The robot's turret is open at its upper rear, so that the first motor can be fitted and its plugs reached. Design what closes it.

Datum: first axis at floor level, x forward. The opening's rim has two runs, which would meet at x −92, z 289 but for a 30 mm radius between them: the rear one falls 1° to the rear, and the front one climbs at 58° to about x 90. That is at y 0: toward both flanks the rim sinks into the casting by 1.3°, about 2.5 mm in all. The opening is about 220 mm wide at z 332 and 210 mm at z 432, and your part should run on flush from the casting's flanks. Above z 470 the right flank is cut back for the arm's hub, to about y −106 at z 480 and y −69 at z 575. A 3.5 mm foam strip seals the seam, squeezed to 2.5 mm.

Four M5 threads face rearward: y ±86 at x −59, z 332, and y ±86 at x 3, z 432. The motor inside is centred at x −82.5. It is 100 mm square up to z 340; above that its encoder, 70 mm round, reaches z 370. Expect weld spatter and an occasional knock; IP40 applies. 200 a year.

All four threads face rearward, and that settles the process: a two-part mould that opens along x forms shell, bosses and screw wells without slides. At 200 a year slides would be hard to pay for. ABS takes the knocks and the paint. Weld spatter could set plain ABS alight, so the cover is moulded in a flame-retardant grade, rated UL 94 V-0 at 2.5 mm or thinner, as the screw wells' walls are only about 2.8 mm thick. Such a grade goes out by itself. That costs a little toughness.

The wall is 3.5 mm. If the back simply carried on the casting's lines, it would clear the encoder's upper rear edge by only about 0.5 mm, and a knock would drive it against the encoder. So from z 328 to 395 the back stands 2 mm further out, with the same wall. The wall leans there, so about 1.5 mm of that counts, and the encoder is cleared by about 2 mm. At the seam this sets the flanks up to half a millimetre proud of the casting, less than a sand casting varies. Each screw clamps 4 mm of plastic at the bottom of a well 9.5 mm wide, which opens outward by 1° so that it draws. The 15 mm bosses stand on the casting's seats and so set the foam's squeeze at 2.5 mm; the screws can't crush it further. The seam's lower run lies almost parallel to the screws, so there only their 5.5 mm holes hold the cover down, and the foam's 2.5 mm may vary by 0.25 mm either way.

Inside corners have 1.6 mm radii, and 1 mm round the bosses. The seam's lower run falls slightly to the rear to release from the mould. At the top the shell would run out to a feather edge, so it is cut off square at x 84. The deep wells ask for a long key.

The model, in build123d:

```python
"""Turret cover, moulded in flame-retardant ABS, UL 94 V-0."""

import math
from bisect import bisect
from collections import namedtuple
from functools import cache
from itertools import accumulate
from types import SimpleNamespace as Sizes
from build123d import *

J2_X, J2_Z = 170, 480  # shoulder axis, from the J1 axis and the floor
DRAFT = 1.5  # degrees, on sand castings
MOULD_DRAFT = 1  # degrees, on moulded covers
CLEAR = {3: 3.4, 4: 4.5, 5: 5.5, 6: 6.6, 8: 9, 10: 11}
CAP_HEAD = {3: (5.5, 2.5), 4: (7, 3), 5: (8.5, 4), 6: (10, 5), 8: (13, 6), 10: (16, 8)}  # ISO 4762: across, key


def ring(circle, count, start=0.0, about=(0, 0)):
    """Points evenly spaced on a circle."""
    turns = [math.radians(start + 360 * k / count) for k in range(count)]
    return [(about[0] + circle / 2 * math.cos(t), about[1] + circle / 2 * math.sin(t)) for t in turns]


def grid(xs, ys):
    return [(x, y) for x in xs for y in ys]


def side(way, at, about=(0, 0)):
    """The face that looks along way ("+X" to "-Z") at that coordinate; about is its origin in the other two.
    Its own x is the piece's x (on an X face: y), and its y follows from its normal."""
    k = "XYZ".index(way[1])
    origin, normal = [*about[:k], at, *about[k:]], [0, 0, 0]
    normal[k] = int(way[0] + "1")
    return Plane(origin, (0, 1, 0) if k == 0 else (1, 0, 0), normal)


def outline(corners):
    """A face from corners (x, y) or (x, y, radius)."""
    face = Face(Wire.make_polygon([c[:2] for c in corners]))
    for x, y, r in (c for c in corners if len(c) > 2 and c[2]):
        face = face.fillet_2d(r, [min(face.vertices(), key=lambda v: math.hypot(v.X - x, v.Y - y))])
    return face if face.normal_at().Z > 0 else -face


def spun(profile, plane=Plane.XY):
    """A solid of revolution about the plane's normal, from corners (r, z) or (r, z, radius)."""
    return plane.location * Solid.revolve(Plane.XZ * outline(profile), 360, Axis.Z)


def post(plane, d, low, high, draft=0.0):
    """A round boss along the plane's normal: d across at high, and wider toward low by the draft."""
    wider = abs(high - low) * math.tan(math.radians(draft))
    return spun([(0, low), (d / 2 + wider, low), (d / 2, high), (0, high)], plane)


def remove(*solids):
    add(list(solids), mode=Mode.SUBTRACT, clean=False)


def keep(solid):
    add(solid, mode=Mode.INTERSECT, clean=False)


Form = namedtuple("Form", "skin zone stuff holes")
COVER_CORNER, BOSS_ROOT = 1.6, 1  # radii inside a cover: between two walls, and round a slim boss


def cover_form(skin, zone, room, seats, m, boss, clamp, high, well=0, clear=0):
    """Hollows a cover's zone by its room, and gives it a boss and a drafted well at each screw."""
    well, corner = (well or CAP_HEAD[m][0] + 1) / 2, COVER_CORNER * bool(well)
    r = (clear or CLEAR[m]) / 2
    hole = [(0, 0), (r, 0), (r + 0.05, clamp), (well, clamp, corner), (well + high * math.tan(math.radians(MOULD_DRAFT)), high), (0, high)]
    return Form(skin, zone, (zone - room).fuse(*[post(seat, boss, high - 1, 0, MOULD_DRAFT) for seat in seats]), [spun(hole, seat) for seat in seats])


def blended(form, radius, kind):
    """Rounds the inside corners where a cover's curved wall meets faces of that kind, clear of its rim."""
    stuff, rim = form.stuff.solid(), form.zone.solid().shell()
    wall, others = (stuff.faces().filter_by(k).edges() for k in (GeomType.BSPLINE, kind))
    return form._replace(stuff=stuff.fillet(radius, [e for e in others if e in wall and rim.distance_to(e @ 0.5) > 3]))


def section(x, y0, y1, z0, z1, n, slope):
    """The outline across X at x. n: 2 an ellipse, 3 full, 6 nearly square, (above, below, below toward y1).
    Both halves lean in from z = 0 by the draft."""
    y, half, edges = (y0 + y1) / 2, (y1 - y0) / 2, []
    for high, first, second in ((z1, n[0], n[0]), (z0, n[2], n[1])):
        lean = min(slope * abs(high), 0.6 * half)
        turns = [(k * math.pi / 400, 2 / (first if k < 200 else second)) for k in range(401)]
        rise = [abs(math.sin(t)) ** power if 0 < k < 400 else 0 for k, (t, power) in enumerate(turns)]
        fine = [Vector(x, y + (half - lean * r) * math.copysign(abs(math.cos(t)) ** power, math.cos(t)), high * r) for (t, power), r in zip(turns, rise)]
        run = [0, *accumulate((b - a).length for a, b in zip(fine, fine[1:]))]
        spots = [(bisect(run, s := run[-1] * k / 12) - 1, s) for k in range(1, 12)]
        points = [fine[0], *(fine[i] + (fine[i + 1] - fine[i]) * ((s - run[i]) / (run[i + 1] - run[i])) for i, s in spots), fine[-1]]
        ways = [Vector(0, -lean, way * high).normalized() * (run[-1] / 12) for way in (1, -1)]
        edges.append(Edge.make_spline(points, ways, parameters=list(range(13)), scale=False))
    return Wire(edges)


def even(rows, count):
    """Rows at even steps, on curves that pass through the given ones and never overshoot them."""
    gaps = [math.hypot(b[0] - a[0], max(abs(v - u) for u, v in zip(a[1:5], b[1:5]))) for a, b in zip(rows, rows[1:])]
    rates = [[(v - u) / h for u, v in zip(a, b)] for a, b, h in zip(rows, rows[1:], gaps)]
    slopes = [rates[0], *([2 * p * q / (p + q) if p * q > 0 else 0 for p, q in zip(a, b)] for a, b in zip(rates, rates[1:])), rates[-1]]
    out = []
    for i in range(count):
        s, k = i * sum(gaps) / (count - 1), 0
        while k < len(gaps) - 1 and s > gaps[k]:
            s, k = s - gaps[k], k + 1
        t, h = s / gaps[k], gaps[k]
        ends = zip(rows[k], rows[k + 1], slopes[k], slopes[k + 1])
        out.append([(1 + 2 * t) * (1 - t) ** 2 * a + t * (1 - t) ** 2 * h * p + t * t * (3 - 2 * t) * b + t * t * (t - 1) * h * q for a, b, p, q in ends])
    return out


def body(rows, plane, wall=0.0, count=22, draft=DRAFT):
    """A smooth solid along the plane's x through rows (x, y0, y1, z0, z1, one to three n); with wall, the room inside it."""
    rows = [(*r, r[-1], r[-1])[:8] for r in rows]
    near = lambda rows, k: (rows[max(k - 1, 0)], rows[min(k + 1, len(rows) - 1)])
    steep = lambda k, i, rows: math.hypot(1, (near(rows, k)[1][i] - near(rows, k)[0][i]) / (near(rows, k)[1][0] - near(rows, k)[0][0]))
    rows = even([(r[0], *(r[i] + wall * steep(k, i, rows) * (1 if i % 2 else -1) for i in range(1, 5)), *r[5:]) for k, r in enumerate(rows)], count)
    slopes = [math.tan(math.radians(draft)) * min(max(steep(k, 1, rows), steep(k, 2, rows)), 4) for k in range(count)]
    return Solid.make_loft([plane * section(*r[:5], r[5:], s) for r, s in zip(rows, slopes)])


BASE = Sizes(foot=360, foot_t=22, foot_edge=1.5, ear=30, waist=164, ear_width=84, anchors=300, anchor_d=18, dowels=100, dowel_d=10,
             drum=312, top=197.2, wall=10, deck=64, deck_top=85, hub=176, drains=ring(240, 6, 30), drain_d=7,
             box=262, box_half=106, box_high=178, box_low=146, box_r=22)
TURRET_ROWS = [(196, -146, 100, -120, 116, 2.4, 2.4, 2), (250, -152, 128, -118, 116, 2.7, 2.8, 2), (292, -151, 160, -116, 116, 3, 3, 2),
               (328, -146, 196, -114, 118, 3.1, 3.1, 2.2), (360, -128, 236, -116, 120, 3.2, 3.2, 2.7), (395, -96, 266, -122, 118, 3.3, 3.5),
               (425, -70, 280, -130, 112, 3.4, 3.9), (455, -46, 287, -134, 106, 3.5, 4.3), (500, -8, 288, -134, 98, 3.6, 4.5),
               (540, 32, 274, -134, 88, 3.6, 4.5), (570, 72, 250, -134, 74, 3.6, 4.5), (589, 108, 222, -134, 58, 3.6, 4.5), (600, 152, 186, -134, 36, 3.6, 4.5)]
TURRET_PLANE = Plane((0, 0, 0), (0, 0, 1), (0, 1, 0))
COVER_BULGE = 2  # how much further out than the casting's lines the cover's back stands, to clear the motor's encoder
TURRET = Sizes(wall=7, under=BASE.top + 0.8, floor=213, rim=207, skirt=310, skirt_top=296, skirt_neck=204, flank=-112,
               collar=209, collar_y=-78, collar_rise=0.27, collar_lean=0.2, motor_well=176,
               ring=226, chamber=146, chamber_top=185, pinion_well=50, pinion_floor=160,
               split_x=-92, split_z=289, split_slope=58, hatch=(-140, 36, 70), cover_wall=3.5, gap=2.5, gasket=3.5,
               cover_screws=grid((-86, 86), (332, 432)), cover_post=15, cover_clamp=4, cover_sink=6, cover_tip=84,
               outlet=(-116, 256), outlet_d=34, outlet_boss=60, outlet_screws=grid((-10, 10), (-22, 22)), gland=(52, 336), gland_y=123, gland_m=32, gland_boss=46,
               lug_z=215, lug_top=228, lug_w=24, lug_hole=(148, 220), gauge_z=597, grease_y=19, grease_z=597)
COLLAR_PLANE = Plane((J2_X, TURRET.collar_y, J2_Z), z_dir=(TURRET.collar_lean, -1, TURRET.collar_rise))
TURRET_COVER_SEATS = [side("-X", round(TURRET.split_x + (z - TURRET.split_z) / math.tan(math.radians(TURRET.split_slope)) + TURRET.cover_sink), (y, z)) for y, z in TURRET.cover_screws]


def leaning(face, pull, reach, away):
    """A face drawn out to both sides along the pull; it moves along away by the draft as it goes."""
    pull, away = Vector(pull) * reach, Vector(away).normalized() * reach * math.tan(math.radians(DRAFT))
    return Solid.extrude(face, pull + away).fuse(Solid.extrude(face, away - pull))


def behind_split(gap=0.0, fall=MOULD_DRAFT):
    """All that lies on the motor cover's side of the turret's seam, whose lower run falls to the rear by that angle."""
    slope = math.radians(TURRET.split_slope)
    x, z = TURRET.split_x - gap * math.tan(slope / 2), TURRET.split_z + gap
    corners = [(-250, z - (x + 250) * math.tan(math.radians(fall))), (x, z, 30), (x + 450 * math.cos(slope), z + 450 * math.sin(slope)), (-250, z + 450 * math.sin(slope))]
    return leaning(Plane.XZ * outline(corners), (0, 1, 0), 200, (0.6, 0, -1.1))


@cache
def turret_shape(wall=0.0):
    """The turret's neck, with the flat on its right side and the bulge over the motor; with wall, the room inside."""
    rows = [(z, x - COVER_BULGE * (328 <= z <= 395), *more) for z, x, *more in TURRET_ROWS if z < 580 or not wall]
    return body(rows, TURRET_PLANE, wall, 24) - Pos(120, TURRET.flank + wall) * Rot(0, 0, -0.7) * Solid.make_box(700, 100, 700, Plane((-400, -100, 100)))


@cache
def turret_cover_shape(wall=0.0):
    """The turret's neck, with a facet beside the arm's hub, so that the cover's rim lies on the casting all round."""
    t, n = TURRET, COLLAR_PLANE.z_dir
    seam = [Vector(t.split_x + (z - t.split_z) / math.tan(math.radians(t.split_slope)), t.collar_y, z) for z in (J2_Z, J2_Z + 100)]
    low, high = (p - Vector(0, (p - COLLAR_PLANE.origin).dot(n) / n.Y, 0) for p in seam)
    facet = Plane(low, z_dir=(high - low).cross(Vector(-1, math.tan(math.radians(2 * MOULD_DRAFT)), 0)))
    return turret_shape(wall) - post(facet, 500, -1 - wall, 90)


def turret_cover_form():
    t = TURRET
    form = cover_form(turret_cover_shape(), behind_split(t.gap), turret_cover_shape(t.cover_wall), TURRET_COVER_SEATS, 5, t.cover_post, t.cover_clamp, 80)
    form = blended(blended(form, COVER_CORNER, GeomType.PLANE), BOSS_ROOT, GeomType.CONE)
    # The rim's top ends in a land, where it would run out to a feather
    return form._replace(stuff=form.stuff - post(side("+X", t.cover_tip, (0, J2_Z)), 600, 0, 100))


form = turret_cover_form()

with BuildPart() as part:
    add(form.skin)
    keep(form.stuff)
    remove(*form.holes)

result = part.part
```
